Two beams, 985 mm apart, carry both lanes of a pallet changer: one rests on two legs centred 420 mm either side of its middle, the other on a single leg 140 mm wide under its middle. Each lies on the floor of a sheet tray 1234 mm wide inside; 150 mm above that floor it takes four lane posts, 119 and 389 mm either side of the middle and 20 mm off the beam's centre line, and the shuttle's bed, 180 mm wide, across the middle. Pallets of 580 kg roll over them and put up to 6.6 kN per lane on the first beam, which the lanes overhang, and 3 kN on the second, the lanes must stay level with the machine's table, coolant drips down, and 240 beams are needed a year.

Both places get the same beam, a length of 150 x 100 x 8 mm box section in S235. It only needs sawing, and it welds to tray, posts and bed.

The posts stand 20 mm off the centre line, so a loaded lane also twists the beam, by 6.6 kN x 20 mm = 132 N m. A closed section resists that far better than an open one of the same weight.

Bending is light. With both lanes fully loaded, the middle of the first beam sees 6.6 x 420 - 3.3 x (389 + 119) = 1096 N m, or 7.9 MPa at a section modulus of 139 cm³. What matters is that the lanes stay level. On the second beam the outer post hangs 319 mm beyond its leg, and 1.5 kN there bends the beam by only 0.007 mm.

A length of 1040 mm reaches past the outer posts and both legs and stays inside the tray.

The part in build123d (millimetres):

```python
"""Cross beam, along y with its middle at x = 0, y = 0. z = 0 is the shop's floor, 483 below the tray's floor that the beam lies on."""

import math
from functools import cache
from build123d import *

TRAY_Z = 480
TRAY_T = 3
CROSS_BEAM_Z = (TRAY_Z + TRAY_T, TRAY_Z + TRAY_T + 150)
CROSS_BEAM_WALL = 8
ADD = Mode.ADD
CUT = Mode.SUBTRACT
RIGHT = (1, 0, 0)
BACK = (0, 1, 0)
UP = (0, 0, 1)
SIDES = (-1, 1)
WAY = {"X": RIGHT, "Y": BACK, "Z": UP}


def across(axis, at):
    """The sketch plane square to an axis. Its coordinates are y, z for X; x, z for Y; x, y for Z."""
    return {"X": Plane.YZ.offset(at), "Y": Plane.XZ.offset(-at), "Z": Plane.XY.offset(at)}[axis]


def either(*offsets, about=0):
    return [about + s * v for v in offsets for s in SIDES]


def oblong(us, vs, r=0):
    return [(us[0], vs[0], r), (us[1], vs[0], r), (us[1], vs[1], r), (us[0], vs[1], r)]


def outline(points):
    """A face within the corners (u, v), rounded where a radius follows."""
    if sum(p[0] * q[1] - q[0] * p[1] for p, q in zip(points, [*points[1:], points[0]])) < 0:
        points = points[::-1]
    corners, turns = [Vector(p[0], p[1]) for p in points], []
    for k, corner in enumerate(corners):
        r = points[k][2] if len(points[k]) > 2 else 0
        a, b = (corners[k - 1] - corner).normalized(), (corners[(k + 1) % len(corners)] - corner).normalized()
        half = math.radians(a.get_angle(b)) / 2
        turns.append([corner + a * (r / math.tan(half)), corner + (a + b).normalized() * (r / math.sin(half) - r), corner + b * (r / math.tan(half))] if r else [corner])
    edges = []
    for turn, after in zip(turns, [*turns[1:], turns[0]]):
        if len(turn) == 3:
            edges.append(Edge.make_three_point_arc(*turn))
        if (turn[-1] - after[0]).length > 1e-6:
            edges.append(Edge.make_line(turn[-1], after[0]))
    return Face(Wire(edges))


def prism(axis, span, *outlines, mode=ADD):
    """Extrudes outlines along an axis, over the span."""
    extrude([across(axis, min(span)) * outline(o) for o in outlines], max(span) - min(span), dir=WAY[axis], mode=mode)


def box_tube(axis, span, us, vs, wall):
    prism(axis, span, oblong(us, vs, 2 * wall))
    prism(axis, span, oblong((us[0] + wall, us[1] - wall), (vs[0] + wall, vs[1] - wall), wall), mode=CUT)


@cache
def make_cross_beam():
    with BuildPart() as beam:
        box_tube("Y", either(520), either(50), CROSS_BEAM_Z, CROSS_BEAM_WALL)
    return beam.part


result = make_cross_beam()
```
